- A lever that tilts a small sample cell under water by up to 2° each way.
- Datum: the cell's axis, at the tilt pivot's height.
- The cell is a clear acrylic cup, 44 diameter with a flat 20.5 above its axis. It is to be bonded in and must not rotate. People watch it for bubbles.
- Behind lies a metal cradle that carries the pivots. It has a round recess 68.6 across and M3 threads at (±29.5, 0). It ends 6 above the axis, so the recess is open at the top.
- An M4 adjusting screw with an 11 mm head crosses the lever 190 above the axis; a spring 7 mm across presses from the other side.
- A fixed plate passes overhead, 208.5 above the axis when the cell is fully raised.
- Payload at the cell: 0.5 kg, 4 in front of the pivots.
- The two M3 screws are tightened with 0.15 N·m each, on washers 7 across.
- One a year.

Bonding and visibility choose the material: acrylic cements to the acrylic cup and hides nothing. The outline is flat, so the paddle is laser-cut from 5 mm sheet and only the cradle's screw holes are drilled. Laser-cut edges hold stress and would craze under the cement, so the cut and drilled paddle is annealed at 80 °C for at least two hours and cooled slowly before the cup goes in.

A 68 mm ring fits the cradle's recess. Its 44.2 bore has a matching flat at 20.6, which keys the cup while the cement sets. From the ring a 20 mm wide arm rises, blended with 10 mm radii.

The payload's moment is 4.9 × 4 = 20 N·mm, so the arm sees 20/(20 × 5²/6) = 0.24 MPa; spring and screw head press at the same height and cancel. The cradle's screws load the acrylic more: 0.15 N·m draws an M3 screw to about 150/(0.2 × 3) = 250 N, which is 250/(π/4 × (7² − 3.4²)) = 8.5 MPa under its washer. Both are low enough for acrylic that stands in water. The cradle carries the pivots, so the paddle is only a lever.

The adjusting screw has a 5 mm hole. That leaves 0.5 mm a side for the lever to lean on an M4 screw. The arm ends 17 mm above it, at 207, and passes 1.5 mm under the fixed plate. The top corners have 2 mm radii.

The part in build123d (millimetres):

```python
"""Cell paddle."""

import math
from collections import namedtuple
from build123d import *

TAP_DRILL = {2.5: 2.05, 3: 2.5, 4: 3.3, 5: 4.2, 6: 5.0, 8: 6.8}
CLEARANCE = {2.5: 2.9, 3: 3.4, 4: 4.5, 5: 5.5, 6: 6.6, 8: 9.0}
COUNTERBORE = {3: 6.0, 4: 8.0, 5: 9.5, 6: 11.0}
SINK = 2.24  # ISO 10642 head, in diameters
DRILL_POINT = 140
REAM_STOCK = 0.2
Z = Vector(0, 0, 1)
TILT_DOWN = 352
PIVOT_DOWN = 542
TILT_ARM = PIVOT_DOWN - TILT_DOWN
PADDLE_T = 5
PADDLE_W = 20
CELL_TOP = (17, 2)  # height above the adjusting screw, and the corners' radius; passes under the fixed plate
CELL_RING = 68
CELL_D = 44
CELL_SCREWS = 59
CELL_BLEND = 10
CUP_FLAT = 20.5
Holes = namedtuple("Holes", "kind size at into depth blind seat pitch", defaults=[False, 0, None])


def drilled(d, at, into, depth):
    return Holes("drilled", d, at, into, depth)


def pilot(h):
    """Diameter and full depth of the first drill of a hole."""
    if h.kind == "tapped":
        return TAP_DRILL[h.size], h.depth + 2 * h.pitch * h.blind
    if h.kind == "reamed":
        return round(h.size - REAM_STOCK, 1), h.depth + 0.8 * h.blind
    return CLEARANCE[h.size] if h.kind.startswith("counter") else h.size, h.depth


def cut_holes(holes):
    """Cuts a list of holes into the part that is being built."""
    foot = dict(align=(Align.CENTER, Align.CENTER, Align.MIN), mode=Mode.SUBTRACT)
    for h in holes:
        d, depth = pilot(h)
        mouths = [Plane(origin=p, z_dir=h.into) for p in h.at]
        with Locations(*mouths):
            Cylinder(d / 2, depth, **foot)
            if h.kind in ("tapped", "reamed"):
                Cylinder(h.size / 2, h.depth, **foot)
            if h.kind == "counterbored":
                Cylinder(COUNTERBORE[h.size] / 2, h.seat, **foot)
            if h.kind == "countersunk":
                Cone(SINK * h.size / 2, d / 2, (SINK * h.size - d) / 2, **foot)
        if h.blind and h.kind != "flat":
            with Locations(*[m.offset(depth) for m in mouths]):
                Cone(d / 2, 0, d / 2 / math.tan(math.radians(DRILL_POINT / 2)), **foot)


def pair(a):
    return (-a / 2, a / 2)


CELL_PADDLE_HOLES = [drilled(CLEARANCE[3], [(x, 0, PADDLE_T) for x in pair(CELL_SCREWS)], -Z, PADDLE_T)]
ring = CELL_RING
bore = CELL_D + 0.2
flat = CUP_FLAT + 0.1
blend = CELL_BLEND
top = CELL_TOP
holes = CELL_PADDLE_HOLES

above, corner = top
with BuildPart() as p:
    with BuildSketch() as outline:
        Circle(ring / 2)
        RectangleRounded(PADDLE_W, TILT_ARM + above, corner, align=(Align.CENTER, Align.MIN))
        fillet([v for v in outline.vertices() if abs(abs(v.X) - PADDLE_W / 2) < 0.01 and v.Y < ring], blend)
        Circle(bore / 2, mode=Mode.SUBTRACT)
        if flat:
            with Locations((0, flat)):
                Rectangle(2 * math.sqrt(bore**2 / 4 - flat**2), bore / 2 - flat + 1, align=(Align.CENTER, Align.MIN))
        with Locations((0, TILT_ARM)):
            Circle(2.5, mode=Mode.SUBTRACT)
    extrude(amount=PADDLE_T)
    cut_holes(holes)

result = p.part
```
